The slewing column of an overhead blasting robot hangs from a toothed bearing race, and this piece stiffens the seat between that race and the column's welded disc, which is 830 mm in diameter, 20 mm thick and weakened by four large openings inside a 580 mm circle. All on the column's axis, the race has a 744 mm bore and 24 M12 threads on a 785 mm circle, the first 7.5° from the column's face normal; the disc has matching clearance holes, and a poured epoxy bed of 732 mm bore and 820 mm outside diameter levels the race. The joint carries about 10 kN of pull and 5.8 kN m of tilting moment; 20 are needed a year, and the shop cannot face a piece this large.

The seat has to be stiff under the screws, but it need not be flat to machining standards, because the epoxy takes up the error. So this is a plain ring, laser-cut from 20 mm S355 and drilled, with no faced surface. Welded to the disc, it doubles the thickness under the race to 40 mm.

The outside is 820 mm. That carries the whole epoxy bed and leaves a 5 mm ledge on the disc for the weld. The 730 mm bore lies just inside the bed's 732 mm, so the epoxy is supported to its edge.

The 24 holes are 13.5 mm, which lets the race be centred before the M12 screws are tightened. The most loaded screw sees 4 × 5,800 / (24 × 0.785) + 10,000 / 24, or about 1.6 kN, which is little for an M12.

The model, in OpenSCAD:

```openscad
// Disc ring.

$fn = 96;

CLEAR_12 = 13.5;
RING_RACE = 744;
RING_OUTER_PCD = 785;
RING_BOLTS = 24;
SEAT_T = 20;
DISC_D = 830;

inside = RING_RACE - 14;
outside = DISC_D - 10;
pcd = RING_OUTER_PCD;

module bolt_circle(pcd, count, start = 0) {
    for (k = [0 : count - 1])
        rotate(start + 360 * k / count)
            translate([pcd / 2, 0])
                children();
}

linear_extrude(height = SEAT_T)
    difference() {
        circle(d = outside, $fn = 480);
        circle(d = inside, $fn = 480);
        bolt_circle(pcd, RING_BOLTS, 7.5)
            circle(d = CLEAR_12);
    }
```
